- Takes the torque from a reducer's shaft to a robot's wheel hub: 60 N m rated, 170 peak, both ways.
- Distances are measured inward along the axis from the hub's outer face.
- Hub: six M6 threads on a 97 circle in that face; its bearing bore is 80.
- Reducer shaft: diameter 25, from 50 to its shoulder at 99, with a parallel key 8 × 7 × 40 from 55 to 95.
- Between them stands a fixed hollow axle with a 40 bore, ending 1 mm inside the hub's face. The part turns inside it.
- The wheel's weight goes through the hub's own bearings.
- Wood dust must not reach those bearings along the keyway; a bought 35 × 7 press-in cap is available.
- Quantity: 600 a year.

The torque has to pass through a 40 mm bore, so the part is a long sleeve with a flange, turned from C45. The sleeve is 39 outside, 0.5 mm clear all round, and 97 long, which stops 2 mm short of the shaft's shoulder.

Only the inner 48 mm is bored to 25 and broached for the key. Beyond the shaft's end the bore opens to 33. The ring there, 39 over 33, sees about 30 MPa of shear at 170 N m. The thinnest place is where it meets the flange: 2.2 mm from the sleeve's outer corner to the corner of the cap's seat, with about 35 MPa, still little for C45. The key's flank sees 13.6 kN over 3.1 × 32 mm, 137 MPa, which C45 bears.

The flange is 110 across and 8 thick, so it covers the bearing bore and takes the six screws. A 35 seat, 7 deep, in its outer face takes the cap that shuts out dust. Zinc plating protects it.

The model, in build123d:

```python
"""Drive flange."""

import math
from functools import cache
from build123d import *

ROCKER_X = 238
CAP_PCD = 97
OUTPUT_D = 25
HUB_X = (274, 343)
CLEAR = {3: 3.4, 4: 4.5, 5: 5.5, 6: 6.6, 8: 9}
KEYS = {12: (4, 4, 1.8), 15: (5, 5, 2.3), 19: (6, 6, 2.8), 25: (8, 7, 3.3)}  # DIN 6885: width, height, depth in the hub
UP = (0, 0, 1)
CUT = Mode.SUBTRACT


def at(x, y, z, way=UP):
    """A place whose z axis points that way."""
    return Plane((x, y, z), x_dir=(0, way[0], 0) if abs(way[0]) == 1 else (1, 0, 0), z_dir=way).location


def level(points, z, way=UP):
    return [at(x, y, z, way) for x, y in points]


def circle_of(count, pcd, start=0):
    return [(pcd / 2 * math.cos(a), pcd / 2 * math.sin(a)) for a in (math.radians(start + 360 * k / count) for k in range(count))]


def outline(*corners):
    """A polygon; a third number rounds that corner."""
    with BuildSketch() as sketch:
        Polygon(*[c[:2] for c in corners], align=None)
        for x, y, radius in (c for c in corners if len(c) > 2):
            fillet(sketch.vertices().sort_by_distance((x, y, 0))[0], radius)
    return sketch.sketch


def block(x, y, z, mode=Mode.ADD):
    with Locations((min(x), min(y), min(z))):
        Box(abs(x[1] - x[0]), abs(y[1] - y[0]), abs(z[1] - z[0]), align=Align.MIN, mode=mode)


def turned(*profile, mode=Mode.ADD):
    """Revolves (radius, z) corners about z."""
    revolve(Plane.XZ * outline(*profile), Axis.Z, mode=mode)


def drilled(places, d, depth):
    with Locations(*places):
        Cylinder(d / 2, depth, align=(Align.CENTER, Align.CENTER, Align.MAX), mode=CUT)


def hub_keyway(bore, end, start=0):
    width, _, depth = KEYS[bore]
    block((0, bore / 2 + depth), (-width / 2, width / 2), (start, end), CUT)


AXLE_BORE = 40
FLANGE_SLEEVE, FLANGE_KEYED, FLANGE_RELIEF, FLANGE_T, END_CAP = HUB_X[1] - ROCKER_X - 8, 48, 33, 8, (35, 7)


@cache
def make_drive_flange():
    """Keyed to the reducer's shaft and screwed to the hub; z = 0 is the inner end of its sleeve."""
    bore, length, seat, floor = OUTPUT_D / 2, FLANGE_SLEEVE + FLANGE_T, END_CAP[0] / 2, FLANGE_SLEEVE + FLANGE_T - END_CAP[1]
    with BuildPart() as flange:
        r = AXLE_BORE / 2 - 0.5
        turned((bore + 0.5, 0), (r - 0.5, 0), (r, 0.5), (r, FLANGE_SLEEVE), (55, FLANGE_SLEEVE), (55, length), (seat + 0.5, length), (seat, length - 0.5),
               (seat, floor), (FLANGE_RELIEF / 2, floor), (FLANGE_RELIEF / 2, FLANGE_KEYED), (bore, FLANGE_KEYED), (bore, 0.5))
        hub_keyway(OUTPUT_D, FLANGE_KEYED)
        drilled(level(circle_of(6, CAP_PCD), length), CLEAR[6], FLANGE_T)
    return flange.part


result = make_drive_flange()
```
